This is the front end of an 82 mm square servo motor that drives a toothed belt. Measured from the mounting face, with the motor behind it:

The machine takes a 50 mm pilot in a slot 50.2 wide, and four M6 screws on a 95 mm circle, at 45°, in slots too: the motor shifts 2 mm either way to tension the belt. A 6203 bearing (17 × 40 × 12) ends 13 behind the face and needs 1.5 in front of it for a wave spring. The stator housing, with a 66 mm bore, is centred on this part and sealed to it, and is drawn on by four M4 tie rods at ±35.5, ±16 that start here. The winding begins 15 behind the face; a pulley hub 26 across begins 3 in front. The belt loads the bearing with 480 N. Factory dust, 400 pieces a year.

Pilot, bearing seat and housing spigot must share one axis, so I mill the shield from 6061 plate and bore it.

The flange is 8 thick, which gives the M4 tie rods 7 mm of thread. Its corners are trimmed to a 108 circle, leaving about 3 mm outside the M6 holes. In front stands a pilot 2.5 high, behind a spigot 5 high for the housing, with a groove for a 1 mm O-ring. The spigot ends at 13, 2 short of the winding.

The bearing should sit as near the belt as it can, because the belt's pull acts outside it. Its 40 mm seat is therefore bored 13.5 deep from behind, right into the pilot: 12 for the bearing and 1.5 for the spring. A lip 2 thick with a 33 bore remains in front. It only backs the spring, while the 480 N goes into the wall round the seat, at 480 / (40 × 12) = 1 MPa.

CAD program (FreeCAD, mm):

```python
"""Large flange shield."""

import math
import FreeCAD as App
import Part
from FreeCAD import Vector

CLEARANCE = {3: 3.4, 4: 4.5, 5: 5.5, 6: 6.6}
LEAD_IN = 0.5
PILOT_PLAY = 0.04  # off the spigot
SEAL = dict(wide=1.3, deep=0.8, tip=0.7)  # O-rings' grooves; tip: from a spigot's end
PILOT_HIGH = 2.5
square, corner, flange, pilot, circle, m = 82, 108, 8, 50, 95, 6
bore, tie, tie_m = 68, (35.5, 16), 4
front = ("6203", 17, 40, 12)
FLANGE_SPIGOT = 5
FLOAT = 1.5  # room for the wave spring in front of the front bearing; the rear one locates the rotor
SHOULDER_STEP = 2  # in diameter: the stator's stop in its housing, and the magnet rotor's on its shaft


def cylinder(d, low, high, x=0, y=0):
    return Part.makeCylinder(d / 2, high - low, Vector(x, y, low))


def sleeve(d, bore, low, high):
    """A ring about z."""
    return cylinder(d, low, high).cut(cylinder(bore, low, high))


def four(x, y):
    return [(a * x, b * y) for a in (-1, 1) for b in (-1, 1)]


bolt = circle / 2 * math.cos(math.radians(45))
front_end = flange + FLANGE_SPIGOT
front_floor = front_end - front[3] - FLOAT
front_bore = bore - SHOULDER_STEP
inset = SEAL["tip"] + SEAL["wide"] / 2


def bearing_shoulder(size):
    return round(size[1] + 0.7 * (size[2] - size[1]))


def seal_groove(d, z):
    return sleeve(d + 1, d - 2 * SEAL["deep"], z - SEAL["wide"] / 2, z + SEAL["wide"] / 2)


plate = Part.makeBox(square, square, flange, Vector(-square / 2, -square / 2, 0))
plate = plate.common(cylinder(corner, 0, flange))
part = plate.multiFuse([
    cylinder(pilot - PILOT_PLAY, -PILOT_HIGH, 0),
    cylinder(front_bore - PILOT_PLAY, flange, front_end),
]).removeSplitter()
part = part.cut(seal_groove(front_bore, front_end - inset))

# Bearing seat with its lead-in, and the recess behind it
seat = cylinder(front[2], front_floor, front_end - LEAD_IN)
lead_in = Part.makeCone(front[2] / 2, front[2] / 2 + LEAD_IN, LEAD_IN, Vector(0, 0, front_end - LEAD_IN))
recess = cylinder(bearing_shoulder(front), -PILOT_HIGH, front_floor)
for cutter in (seat, lead_in, recess):
    part = part.cut(cutter)

# Clearance holes for the flange bolts, and tapped holes for the ties
holes = [cylinder(CLEARANCE[m], 0, flange, x, y) for x, y in four(bolt, bolt)]
holes += [cylinder(tie_m, 0, flange, x, y) for x, y in four(*tie)]
part = part.cut(holes)

result = part.removeSplitter()
Part.show(result)
```
